A camera ball tilts between the two sides of a yoke. A motor holds and locates it on one side; this piece supports the other. Measure inward from the outer face of the yoke's wall on this side.

The wall is 5 mm thick, with a 7.1 mm bore and two M2 threads 14 mm apart, one on each side of the bore. Outside it there is a round space of 21 mm diameter, closed by a cap whose rim narrows it to 18.8 mm from 1.8 mm above the wall. Flange and screw heads have 3.7 mm of height under the cap. In the ball sits a 684 bearing, 4 x 9 x 4 mm, whose near face is 6.5 mm from the datum; its inner ring is 5.6 mm across. Behind the bearing are 4 mm of free depth.

The piece goes in from outside, after the ball is in place. It must not push the ball along its axis. The load is about 3 N in a 3 g jolt, turning through 120 degrees. 120 a year.

The load is tiny, so fits and order of assembly shape this piece. It is turned from stainless 303, which cuts cleanly and needs no coating on the journal.

An 18 mm flange, 1.5 mm thick, lies on the outside of the wall with two 2.4 mm screw holes. A 7 mm body centres it in the 7.1 mm bore. The body then tapers to 5.4 mm, so that the shoulder can touch only the bearing's inner ring.

The shoulder stops 0.4 mm short of the bearing, and the journal is 3.98 mm, a sliding fit. The motor alone therefore locates the ball, and errors of length don't load its bearings. The journal runs through the 4 mm bearing and ends about 0.6 mm beyond it, where a 0.4 mm bevel helps it find the bore from outside. Overall length is 12.6 mm.

CAD program (FreeCAD, mm):

```python
"""Stub axle. z runs inward from the flange's outer face; the outer face of the yoke's wall, the brief's datum, is at z = 1.5."""

import math
import FreeCAD as App
import Part
from FreeCAD import Vector

PRINT_PLAY = 0.4
SERVO_BORE = 7
SERVO_CIRCLE = 16
YOKE_IN = 34.5
AXLE_WALL = 5
BALL_FLAT = 33
BEARING_BORE = 4
BEARING_W = 4
BEARING_RING = 5.6
CLEAR = {2: 2.4, 2.5: 2.9, 3: 3.4, 4: 4.5}


def circle_of(diameter, count=4, start=45):
    turns = [math.radians(start + 360 * k / count) for k in range(count)]
    return [(diameter / 2 * math.cos(t), diameter / 2 * math.sin(t)) for t in turns]


AXLE_SCREWS = circle_of(SERVO_CIRCLE - 2, 2, 90)


def turned(profile):
    """Revolves (radius, z) points about z."""
    points = [Vector(r, 0, z) for r, z in profile]
    face = Part.Face(Part.makePolygon(points + points[:1]))
    return face.revolve(Vector(0, 0, 0), Vector(0, 0, 1), 360)


AXLE_SHOULDER = 1.5 + AXLE_WALL + YOKE_IN - BALL_FLAT - PRINT_PLAY  # the tilt motor locates the ball; this bearing floats
JOURNAL_R = (BEARING_BORE - 0.02) / 2
AXLE_PROFILE = [(9, 0), (9, 1.5), (SERVO_BORE / 2, 1.5), (SERVO_BORE / 2, AXLE_SHOULDER - 1.5), (BEARING_RING / 2 - 0.1, AXLE_SHOULDER - 0.7),
                (BEARING_RING / 2 - 0.1, AXLE_SHOULDER), (JOURNAL_R, AXLE_SHOULDER), (JOURNAL_R, AXLE_SHOULDER + BEARING_W + 0.6),
                (JOURNAL_R - 0.4, AXLE_SHOULDER + BEARING_W + 1)]

axle = turned([(0, 0), *AXLE_PROFILE, (0, AXLE_PROFILE[-1][1])])
for x, y in AXLE_SCREWS:
    axle = axle.cut(Part.makeCylinder(CLEAR[2] / 2, 1.5, Vector(x, y, 0)))

result = axle
Part.show(result)
```
